- Closes a servo motor's stator, locates its shaft, and carries encoder and power outlet. 20,000 a year.
- Datum: stator face z = 0, encoder at +z, y up.
- Stator: 86 square with 14 mm corner channels; bore 80 H7, 3 deep; 3 mm pin at (39.5, 17.5). M4 × 65 screws at (±37, ±23) go 42 mm past the face. Potted winding reaches z = 8.4, radius 38.
- Bearing 35 × 11, z = 17 to 28, clamped by a 53 mm plate with four M3 on a 43 circle. An 18 mm hub passes behind it.
- Encoder: seat z = 31, bore 22, M3 at radius 33.5, 90° and 270°.
- Cover: face z = 29.5, M3 at (±23, ±37); its mouth clears a 78 mm circle.
- Outlet: seat y = 42.6; cap 33 mm wide, z = −6.5 to 21; M2.5 at x = ±13, z = 7.5; 12 mm hole at z = 11.5.
- Earth: M4 inside.
- Bearing loads: 174 N radial, 285 N axial.
- IP55, 90 °C.

The bearing seat must line up with the stator on one side and the encoder on the other. The bracket is die-cast in A380, then turned: a 79.98 mm spigot, the bearing seat, and a 21.98 mm register on a raised deck for the encoder.

The bearing's outer ring stands 0.25 mm proud of its hub, so the plate clamps the ring and not the casting. Axial push goes through a 3 mm shoulder into a floor 4.5 mm thick under the deck, braced by eight ribs. Four bosses on the hub take the plate's screws.

The M4 heads sit at z = 23, which follows from 65 − 42.

The outlet's M2.5 drillings go 5.7 mm deep. With ribs inside, the wall there is about 6.7 mm, so 1 mm stays under the drill points: the threads are blind and water can't follow them. The earth screw has its own boss at z = 18.5.

The part in build123d (millimetres):

```python
"""Rear bracket."""

import math
from build123d import *

FRAME = 86
CHANNEL, CHANNEL_R, EDGE_R = 14, 6.5, 4  # corner channels that let a key reach the mounting screws
DRAFT, CORE_DRAFT, STOCK, CAST_R, CORE_R, LEAD_IN = 0.6, 2, 0.5, 1, 0.6, 0.4
ROOM_R, RIBS, RIB_W = 38.5, 8, 4  # room for the end turns in both brackets
SPIGOT_D, SPIGOT_PLAY, SPIGOT_H = 80, 0.02, 2.5  # an unbroken ring centres each bracket in the yoke, H7/g6
DOWEL = (3, 8)
DOWEL_DEPTH = 4.5
DOWEL_SPOT = (39.5, 17.5)
REAM_STOCK, REAM_RUNOUT = 0.2, 1
EAR = (37, 23)  # middle of each of the eight ears beside the channels
EAR_CORE_D = 6
TIE_SPOTS = [(a * EAR[0], b * EAR[1]) for a in (1, -1) for b in (1, -1)]
COVER_SPOTS = [(y, x) for x, y in TIE_SPOTS]
CLEAR = {2.5: 2.9, 3: 3.4, 4: 4.5, 6: 6.6}  # ISO 273 medium
PITCH = {2.5: 0.45, 3: 0.5, 4: 0.7, 5: 0.8}
FRONT_L = 26.5
SHEET, ACTIVE_SHEETS, END_SHEETS = 0.5, 56, 6  # stacks are gauged under the press, and take a sheet more or less to hold their length within 0.25
YOKE_L = SHEET * (ACTIVE_SHEETS + 2 * END_SHEETS)
REAR_L, REAR_FLOOR, REAR_RIB_H = 29.5, 26.5, 7
REAR_BEARING, REAR_SEAT, REAR_HUB_R, SEAT_RELIEF_D, SHAFT_PASS_D = (15, 21.4, 35, 11), 17, 21.5, 30.5, 19  # 6202
RETAINER_D = 53
RETAINER_PCD = 43
RETAINER_NIP = 0.25
RETAINER_THREAD = 6
BOSS_D = 9
REAR_HUB_END, REAR_SHOULDER = REAR_SEAT + RETAINER_NIP, REAR_SEAT + REAR_BEARING[3]
DECK_D, DECK_H, REGISTER_D, REGISTER_H, REGISTER_PLAY = 77.6, 1.5, 22, 2, 0.02  # pilots for cover and encoder
DECK = REAR_L + DECK_H
TIE_SEAT = 23
TIE_HEAD_D = 7.6
EARTH_SPOT = (22.5, -22.5)
EARTH_THREAD = 7
EARTH_SEAT = REAR_FLOOR - REAR_RIB_H - 1
PAD_START, PAD_INSIDE = 2.5, 37  # thicker, flat wall round the lead hole
SLOT_R = 33.5
BASE_THREAD = 6
BASE_BOSS = (7, 5.5)
SLOT_ANGLES = (90, 270)
COVER_THREAD = 6
SEAT_MARGIN = 1.5
CAP_THREAD = 4.4
CAP_RIB = (7.1, 3)
POWER = dict(x=-68, seat=42.6, front=14, back=13.5, half=16.5, corner=(5, 7), ledge=5.4, high=11.9, lean=4.2, screw=13, head=6.3,
             roof=[(15.7, 5.4), (15, 7.9), (8.3, 11.9)], cable=7, axis=5.8, bush=(2.5, 7.5), bush_d=9.6, bead=False,
             ferrule=(-2, 7.6, 9.6), room=(-9.8, 6, 9.4), hole=(-4, 12, 12), collar=5.2, rib=10, gasket=(-12.2, 7.5, 9))
REAR_X = -FRONT_L - YOKE_L


def slope(length, degrees=CORE_DRAFT):
    return length * math.tan(math.radians(degrees))


def polar(radius, degrees):
    return radius * math.cos(math.radians(degrees)), radius * math.sin(math.radians(degrees))


def half_section(*points):
    """A closed outline of (radius, z) points, to revolve about z."""
    with BuildSketch(Plane.XZ, mode=Mode.PRIVATE) as section:
        with BuildLine():
            Polyline(*points, close=True)
        make_face()
    return section.sketch


def discs(z, diameter, spots=((0, 0),)):
    with BuildSketch(Plane.XY.offset(z), mode=Mode.PRIVATE) as sketch:
        with Locations(*spots):
            Circle(diameter / 2)
    return sketch.sketch


def body_outline(z=0, inset=0):
    """The square with its four corner channels."""
    side = FRAME - 2 * inset
    with BuildSketch(Plane.XY.offset(z), mode=Mode.PRIVATE) as outline:
        Rectangle(side, side - 2 * CHANNEL)
        Rectangle(side - 2 * CHANNEL, side)
        fillet(outline.vertices().sort_by_distance((0, 0, 0))[4:], EDGE_R - inset)
        fillet(outline.vertices().sort_by_distance((0, 0, 0))[:4], CHANNEL_R + inset)
    return outline.sketch


def rib_outline(z):
    with BuildSketch(Plane.XY.offset(z), mode=Mode.PRIVATE) as outline:
        for angle in range(0, 180, 360 // RIBS):
            Rectangle(2 * ROOM_R + RIB_W, RIB_W, rotation=angle)
    return outline.sketch


def hub_outline(z, radius, bosses):
    with BuildSketch(Plane.XY.offset(z), mode=Mode.PRIVATE) as outline:
        Circle(radius)
        for x, y in bosses:
            SlotCenterPoint((x / 2, y / 2), (x, y), BOSS_D)
        offset(amount=2 * CAST_R)
        offset(amount=-2 * CAST_R)
    return outline.sketch


def drill_depth(size, thread):
    """How deep the tap drill's full diameter goes under a blind thread."""
    return thread + 2 * PITCH[size]


def tapped(size, thread):
    """A blind tapped hole that runs down from z = 0, with its drill's point."""
    core, depth = (size - PITCH[size]) / 2, drill_depth(size, thread)
    with BuildPart(mode=Mode.PRIVATE) as hole:
        revolve(half_section((0, 0), (size / 2, 0), (size / 2, -thread), (core, -thread), (core, -depth), (0, -depth - slope(core, 20))), Axis.Z)
    return hole.part


def reamed(size, depth, nip=0):
    """A blind pin hole that runs down from z = 0, with its drill's point."""
    seat, core, drilled = (size - nip) / 2, (size - REAM_STOCK) / 2, depth + REAM_RUNOUT
    with BuildPart(mode=Mode.PRIVATE) as hole:
        revolve(half_section((0, 0), (seat, 0), (seat, -depth), (core, -depth), (core, -drilled), (0, -drilled - slope(core, 20))), Axis.Z)
    return hole.part


def edges_at(part, z):
    return part.faces().filter_by(Plane.XY).filter_by_position(Axis.Z, z - 0.01, z + 0.01).edges()


def core(z, diameter, depth, spots=((0, 0),)):
    """Drafted, round-edged core pins that start at z."""
    with BuildPart(mode=Mode.PRIVATE) as pins:
        extrude(discs(z, diameter, spots), depth, taper=CORE_DRAFT)
        fillet(edges_at(pins, z + depth), CORE_R)
    return pins.part


BASE_SPOTS = [polar(SLOT_R, a) for a in SLOT_ANGLES]
RETAINER_SPOTS = [polar(RETAINER_PCD / 2, 90 * k) for k in range(4)]
SPIGOT_R, SWING_R = (SPIGOT_D - SPIGOT_PLAY) / 2, 0.7 * FRAME
SPIGOT_CONTOUR = [(SPIGOT_R - LEAD_IN, -SPIGOT_H), (SPIGOT_R, LEAD_IN - SPIGOT_H), (SPIGOT_R, 0), (SWING_R, 0)]
REAR_SEAT_R = REAR_BEARING[2] / 2
REAR_SEAT_CONTOUR = [(REAR_SEAT_R + LEAD_IN, REAR_HUB_END), (REAR_SEAT_R, REAR_HUB_END + LEAD_IN), (REAR_SEAT_R, REAR_SHOULDER), (SEAT_RELIEF_D / 2 - STOCK, REAR_SHOULDER)]
REGISTER_R = (REGISTER_D - REGISTER_PLAY) / 2
DECK_CONTOUR = [(REGISTER_R - LEAD_IN, DECK + REGISTER_H), (REGISTER_R, DECK + REGISTER_H - LEAD_IN), (REGISTER_R, DECK), (DECK_D / 2 - LEAD_IN, DECK),
                (DECK_D / 2, DECK - LEAD_IN), (DECK_D / 2, REAR_L), (SWING_R, REAR_L)]


def cap_ribs(cap, floor, z):
    """They keep the threads blind under a cap whose screws stand at z."""
    deep, past = CAP_RIB
    middle = cap["screw"] - past + cap["rib"] / 2
    with BuildPart(mode=Mode.PRIVATE) as ribs:
        with BuildSketch(Plane.XY.offset(floor)):
            with Locations((middle, cap["seat"]), (-middle, cap["seat"])):
                RectangleRounded(cap["rib"], 2 * deep, 1.5 * CAST_R)
        extrude(amount=z - past - floor, taper=1)
    return ribs.part


def rear_bracket_casting():
    """As it leaves the die. The face on the stator is at z = 0, the body runs to +z."""
    tip = -SPIGOT_H - STOCK
    with BuildPart(mode=Mode.PRIVATE) as room:
        extrude(discs(tip, 2 * ROOM_R), REAR_FLOOR - tip, taper=CORE_DRAFT)
        extrude(hub_outline(REAR_FLOOR, REAR_HUB_R, RETAINER_SPOTS), REAR_HUB_END - STOCK - REAR_FLOOR, taper=CORE_DRAFT, mode=Mode.SUBTRACT)
        fillet(edges_at(room, REAR_FLOOR), CAST_R)
        extrude(rib_outline(REAR_FLOOR), -REAR_RIB_H, taper=CORE_DRAFT, mode=Mode.SUBTRACT)
        extrude(discs(REAR_FLOOR, BOSS_D, [EARTH_SPOT]), EARTH_SEAT - REAR_FLOOR, taper=CORE_DRAFT, mode=Mode.SUBTRACT)
        with BuildSketch(Plane.XY.offset(REAR_FLOOR)):
            with Locations((0, FRAME / 2)):
                Rectangle(FRAME, FRAME - 2 * PAD_INSIDE)
        extrude(amount=PAD_START - REAR_FLOOR, taper=CORE_DRAFT, mode=Mode.SUBTRACT)
        add(cap_ribs(POWER, REAR_FLOOR, REAR_X - POWER["x"]), mode=Mode.SUBTRACT)
        with BuildSketch(Plane.XY.offset(REAR_FLOOR)):
            for a in SLOT_ANGLES:
                SlotCenterPoint(polar(FRAME / 2, a), polar(SLOT_R, a), BASE_BOSS[0])
        extrude(amount=-BASE_BOSS[1], taper=CORE_DRAFT, mode=Mode.SUBTRACT)
    with BuildPart(mode=Mode.PRIVATE) as casting:
        extrude(body_outline(-STOCK), REAR_L + 2 * STOCK, taper=DRAFT)
        extrude(discs(-STOCK, SPIGOT_D + STOCK + 2 * slope(SPIGOT_H)), -SPIGOT_H, taper=CORE_DRAFT)
        extrude(discs(REAR_L + STOCK, DECK_D + STOCK), DECK_H, taper=CORE_DRAFT)
        extrude(discs(DECK + STOCK, REGISTER_D + 2 * STOCK), REGISTER_H, taper=CORE_DRAFT)
        add(room.part, mode=Mode.SUBTRACT)
        # Cored bores and holes
        add(core(REAR_HUB_END - STOCK, REAR_BEARING[2] - STOCK, REAR_SHOULDER - REAR_HUB_END), mode=Mode.SUBTRACT)
        add(core(REAR_SHOULDER - STOCK, SEAT_RELIEF_D, 3 * STOCK), mode=Mode.SUBTRACT)
        extrude(discs(REAR_SHOULDER - STOCK, SHAFT_PASS_D - STOCK), REAR_L, taper=CORE_DRAFT, mode=Mode.SUBTRACT)
        add(core(-STOCK, EAR_CORE_D, REAR_L + STOCK - COVER_THREAD, COVER_SPOTS), mode=Mode.SUBTRACT)
        extrude(discs(-STOCK, CLEAR[4] + 2 * slope(TIE_SEAT + STOCK, 1.2), TIE_SPOTS), TIE_SEAT + STOCK, taper=1.2, mode=Mode.SUBTRACT)
        extrude(discs(TIE_SEAT, TIE_HEAD_D, TIE_SPOTS), REAR_L + STOCK - TIE_SEAT, taper=-CORE_DRAFT, mode=Mode.SUBTRACT)
    return casting.part


def lead_hole(cap, z=0, inset=0):
    """Round, as here, or a slot if it is wider across than along."""
    x, along, across = cap["hole"]
    with BuildSketch(Plane.XY.offset(z), mode=Mode.PRIVATE) as outline:
        with Locations((x, 0)):
            if across > along:
                SlotOverall(across - 2 * inset, along - 2 * inset, rotation=90)
            else:
                Circle(along / 2 - inset)
    return outline.sketch


def outlet_cuts(cap, z):
    """The milled seat of a cap whose screws stand at z, its lead hole and its two blind M2.5 threads."""
    seat = Plane((0, cap["seat"], z), x_dir=(0, 0, -1), z_dir=(0, 1, 0))
    with BuildPart(mode=Mode.PRIVATE) as cuts:
        with BuildSketch(seat):
            add(seat_outline(cap))
        extrude(amount=1)
        with BuildSketch(seat):
            add(lead_hole(cap))
        extrude(amount=PAD_INSIDE - 1 - cap["seat"])
        with Locations(*[seat.location * Pos(0, side * cap["screw"]) for side in (1, -1)]):
            add(tapped(2.5, CAP_THREAD))
    return cuts.part


def cap_outline(cap, z=0):
    """A cap in plan: the cable leaves toward the sketch's +x, which is -z on the bracket; the back corners are cut off."""
    side = [(cap["front"], cap["half"]), (cap["corner"][0] - cap["back"], cap["half"]), (-cap["back"], cap["half"] - cap["corner"][1])]
    with BuildSketch(Plane.XY.offset(z), mode=Mode.PRIVATE) as outline:
        Polygon(*side, *[(x, -y) for x, y in side[::-1]], align=None)
        fillet(outline.vertices(), CAST_R)
    return outline.sketch


def seat_outline(cap):
    with BuildSketch(mode=Mode.PRIVATE) as outline:
        add(cap_outline(cap))
        offset(amount=SEAT_MARGIN)
    return outline.sketch


with BuildPart() as bracket:
    add(rear_bracket_casting())
    revolve(half_section(*DECK_CONTOUR, *SPIGOT_CONTOUR[::-1], (RETAINER_D / 2, -SPIGOT_H), (RETAINER_D / 2, REAR_HUB_END), *REAR_SEAT_CONTOUR,
                         (SHAFT_PASS_D / 2, REAR_SHOULDER), (SHAFT_PASS_D / 2, DECK + REGISTER_H)), Axis.Z, mode=Mode.INTERSECT)
    add(outlet_cuts(POWER, REAR_X - POWER["x"]), mode=Mode.SUBTRACT)
    extrude(discs(REAR_L, 3, COVER_SPOTS), -COVER_THREAD, mode=Mode.SUBTRACT)
    with Locations(*[(x, y, DECK) for x, y in BASE_SPOTS]):
        add(tapped(3, BASE_THREAD), mode=Mode.SUBTRACT)
    with Locations(Pos(*EARTH_SPOT, EARTH_SEAT) * Rot(180, 0, 0)):
        add(tapped(4, EARTH_THREAD), mode=Mode.SUBTRACT)
    with Locations(*[Pos(x, y, REAR_HUB_END) * Rot(180, 0, 0) for x, y in RETAINER_SPOTS]):
        add(tapped(3, RETAINER_THREAD), mode=Mode.SUBTRACT)
    with Locations(Pos(*DOWEL_SPOT, 0) * Rot(180, 0, 0)):
        add(reamed(DOWEL[0], DOWEL_DEPTH), mode=Mode.SUBTRACT)

result = bracket.part
```
